One panel carries all pneumatics and electronics, about 6 kg, in a lifter's control box. It is filled on the bench, then goes in through a 343 × 423 mm opening. x is from the middle, heights from the tilt pin. Behind the opening, the door stop reaches in to x = -158.5 and the sounder to x = 170, and the hinge posts leave 420 mm of height.

Held by: M6 posts at x = ±152, heights 274 and 666; two M6 screws from the mast at x = 0, heights 500 and 640, which need captive threads.

M4 threads, no access from behind:
- tanks (±100, 364), ±91 up and down
- pump (-96, 524), ±56 by ±32
- valve (-80, 586), ±38 across
- drivers (70, 508), (130, 508), ±32 up and down
- fuses (68, 661), ±28 across
- contactor (110, 661)
- air block (-87, 652), (-42, 652)

Relay board (100, 598): six M3 posts, x 0 and ±55, ±41 up and down.

Parts reach x = ±160. The drivers shed heat into it. 6.5 mm free behind. 500 a year.

Nothing can be reached from behind, so every thread has to be part of the panel. Self-clinching nuts and posts do that in thin sheet, and a flat blank cut by laser places all their holes in one go.

It is 2 mm galvanised steel. The steel lets the fasteners clinch, conducts the drivers' heat and needs no paint, which would get in the way of both. With posts at the corners and two screws to the mast on its middle line, 6 kg doesn't call for folded edges.

At 324 × 410 mm it covers the components, which reach ±160, and passes the opening. The tightest places lie behind it: the 328.5 mm between door stop and sounder leave 4.5 mm to spare in width, and the 420 mm between the hinge posts leave 10 in height. So the panel goes in 6 mm to the right of the middle, and moves across once its parts are past the stop. The corners are rounded to 5 mm.

The holes follow the fasteners: 5.4 mm for nineteen M4 nuts, 4.2 for six board posts, 8.7 for the two M6 nuts at the mast, and 6.6 clearance at the corner posts.

The model, in CadQuery:

```python
"""Mounting plate, drawn lying down: x from the middle, y the height above the tilt pin. The parts sit on the face at z = 2."""

import cadquery as cq

PLATE_BOLTS_Z = (500, 640)
BOX_H = 460
BOX_Z = 240
BOX_MID = BOX_Z + BOX_H / 2
POST_HOLE, NUT_HOLE, SMALL_POST_HOLE = 8.7, 5.4, 4.2  # for self-clinching M6, M4 and M3 parts
PLATE, PLATE_T = (324, 410), 2
PLATE_SCREWS = [(x, BOX_MID + z) for x in (-152, 152) for z in (-196, 196)]
TANK_SCREW = 91
TANKS_AT = [(-100, 364), (100, 364)]
PUMP_AT, PUMP_SCREWS = (-96, 524), [(x, y) for x in (-56, 56) for y in (-32, 32)]
VALVE_AT, VALVE_SCREWS = (-80, 586), [(-38, 0), (38, 0)]
BLOCK_AT = (-76, 642)
BLOCK_SCREWS = [(-11, 10), (34, 10)]
DRIVERS_AT, DRIVER_SCREWS = [(70, 508), (130, 508)], [(0, -32), (0, 32)]
CONTACTOR_AT, CONTACTOR_SCREWS = (131, 661), [(-21, 0)]
FUSE_AT, FUSE_SCREWS = (68, 661), [(-28, 0), (28, 0)]
BOARD_AT = (100, 598)
BOARD = (120, 92)
BOARD_HOLES = [(x * (BOARD[0] / 2 - 5), y * (BOARD[1] / 2 - 5)) for x in (-1, 0, 1) for y in (-1, 1)]
CLEAR = {3: 3.4, 4: 4.5, 5: 5.5, 6: 6.6, 8: 9, 10: 11, 12: 13.5}  # ISO 273, medium


def around(centres, offsets):
    return [(x + u, y + v) for x, y in centres for u, v in offsets]


FOOT_SCREWS = (around(TANKS_AT, [(0, -TANK_SCREW), (0, TANK_SCREW)]) + around([PUMP_AT], PUMP_SCREWS) + around([VALVE_AT], VALVE_SCREWS)
               + around(DRIVERS_AT, DRIVER_SCREWS) + around([CONTACTOR_AT], CONTACTOR_SCREWS) + around([FUSE_AT], FUSE_SCREWS))
BLOCK_FIXINGS, BOARD_POSTS = around([BLOCK_AT], BLOCK_SCREWS), around([BOARD_AT], BOARD_HOLES)
PLATE_NUTS = FOOT_SCREWS + BLOCK_FIXINGS

plate = (
    cq.Workplane("XY")
    .box(*PLATE, PLATE_T, centered=(True, True, False))
    .translate((0, BOX_MID, 0))
    .edges("|Z").fillet(5)
    .faces(">Z").workplane(origin=(0, 0, PLATE_T))
    .pushPoints(PLATE_SCREWS).hole(CLEAR[6])
    .pushPoints([(0, z) for z in PLATE_BOLTS_Z]).hole(POST_HOLE)
    .pushPoints(BOARD_POSTS).hole(SMALL_POST_HOLE)
    .pushPoints(PLATE_NUTS).hole(NUT_HOLE)
)

result = plate
```
